A robot's sheet aluminium boom hinges on a 25 mm steel pin, and this part carries the hinge's two flanged bushes, 31 mm outside, 22 mm long, with collars 40 mm across and 3 mm thick. It passes through the boom's two inner webs, centred 37 mm to each side of the boom's middle, and its side walls, whose outer faces are at 110 mm; the arm's faces outside are 232.8 mm apart, and a sheet lies 26 mm above the pin's axis between the walls. The hinge carries up to 17 kN, shared by both ends, outdoors, and 30 are needed a year.

One tube right across the boom keeps both bushes on a single axis and ties webs and walls together. It is 226 mm long: with two 3 mm collars, 0.4 mm of play is left at each side of the arm. Its ends stand 3 mm proud of the walls, which gives the weld a corner.

The outside is 42 mm, enough to back the 40 mm collars and 5 mm clear of the sheet above. If the webs carried everything, 8.5 kN on 65 mm would bend the 42 × 30 mm section to about 102 MPa, close to the 110 MPa at which 6061 yields beside a weld. The side walls stand almost over the bushes and take most of it.

The bushes sit in 31 mm seats, 24 mm deep, which are bored only once the boom is welded. The wall welds lie over them: these can pull finished seats in and out of line by more than the few hundredths of a millimetre that a press fit allows. So the tube goes to the weld with a 30 mm bore right through, clear of the pin, which leaves 0.5 mm a side to true the seats. Both are then bored to 31 mm, in line and in one setting, and gauged. The bore's mouths have 1.1 mm chamfers, of which 0.6 mm remains to lead the bushes in.

The model, in build123d:

```python
"""Elbow tube."""

import math
from build123d import *

BUSH_OD = 31
STOCK = 0.5  # a side, left in the bore for the seats
SLEEVE_OD = 42
HOUSING_Y = 110
ELBOW_TUBE_Y = HOUSING_Y + 3


def outline(points, plane=Plane.XY):
    """A closed sketch through corners (u, v); a third number rounds the corner, or chamfers it if negative."""
    corners = []
    for before, here, after in zip(points[-1:] + points[:-1], points, points[1:] + points[:1]):
        corner, size = Vector(here[:2]), here[2] if len(here) > 2 else 0
        back, on = (Vector(before[:2]) - corner).normalized(), (Vector(after[:2]) - corner).normalized()
        half = math.radians(back.get_angle(on)) / 2
        setback = size / math.tan(half) if size > 0 else -size
        crown = corner + (back + on).normalized() * (size / math.sin(half) - size) if size > 0 else None
        corners.append((corner + back * setback, crown, corner + on * setback))
    with BuildSketch(plane, mode=Mode.PRIVATE) as sketch:
        with BuildLine():
            for (start, crown, end), following in zip(corners, corners[1:] + corners[:1]):
                if crown is not None:
                    ThreePointArc(start, crown, end)
                elif (end - start).length > 1e-6:
                    Line(start, end)
                if (following[0] - end).length > 1e-6:
                    Line(end, following[0])
        make_face()
    return sketch.sketch


def mirrored(half, about="v"):
    """A whole outline from its half, mirrored about the sketch's u or v axis."""
    su, sv = (-1, 1) if about == "v" else (1, -1)
    return list(half) + [(su * p[0], sv * p[1], *p[2:]) for p in reversed(half)]


def turned(profile):
    """Revolves a profile of (radius, z) about z."""
    revolve(outline(profile, Plane.XZ), Axis.Z)


# as it goes to the weld; both seats are then bored to BUSH_OD, 24 deep and in line
bore, end = BUSH_OD / 2 - STOCK, ELBOW_TUBE_Y
with BuildPart() as tube:
    turned(mirrored([(bore, end, -0.6 - STOCK), (SLEEVE_OD / 2, end, -0.6)], "u"))

result = tube.part
```
